- Sets how low one corner of a printing screen's carrier can sink, and so the gap between mesh and board. The operator turns it by hand, over a range of 8 mm.
- It sits on an M10 post that slides up and down through a fixed arm. Datum: the arm's flat top, 55 mm wide, painted aluminium.
- Round the post, a bronze bush is pressed into the arm, flush with the top: 16 mm bore, 20 mm outside. It must not be pushed out.
- At the lowest setting the post's thread ends 32 mm above the datum. A standard M10 lock nut, 16 mm across flats and 8.4 mm high, must fit above this part.
- After each print the part lands on the arm at 20 mm/s and then carries 440 N; up to 250 landings an hour.
- Four per machine, 1200 a year.
- Hands may be inky; solvent is used for cleaning.

It is a hand-turned nut that also serves as a landing foot. All its surfaces are round, so I turn, knurl (not drawn) and tap it from free-cutting steel bar, then zinc-plate it against solvent and damp hands.

The foot is a flange 28 mm in diameter and 5 mm thick. It reaches 4 mm past the bush all round, onto the arm. That ring of 302 mm² could take the whole 440 N at 1.5 MPa. Without the flange, the 21 mm body would overlap the arm by only 0.5 mm, and each landing would hammer on the pressed-in bush.

The body above gives the fingers 16 mm of height to grip. Its top is chamfered to a 19 mm face, which still takes the lock nut's full 18.5 mm across corners.

The whole part is 21 mm high. With the lock nut on, 2.6 mm of thread remains at the lowest setting. The M10 thread moves the screen 1.5 mm a turn, so a tenth of a millimetre is 24 degrees, easy to set by hand.

The part in FreeCAD (millimetres):

```python
"""Stop nut."""

import FreeCAD as App
import Part
from FreeCAD import Vector

STOP_NUT_H = 21


def turned(*corners):
    """A body of revolution about z, through corners (diameter, z)."""
    points = [Vector(d / 2, 0, z) for d, z in corners]
    profile = Part.Face(Part.makePolygon(points + points[:1]))
    return profile.revolve(Vector(0, 0, 0), Vector(0, 0, 1), 360)


nut = turned((10, 0), (28, 0), (28, 5), (21, 5), (21, STOP_NUT_H - 1), (19, STOP_NUT_H), (10, STOP_NUT_H))

result = nut
Part.show(result)
```
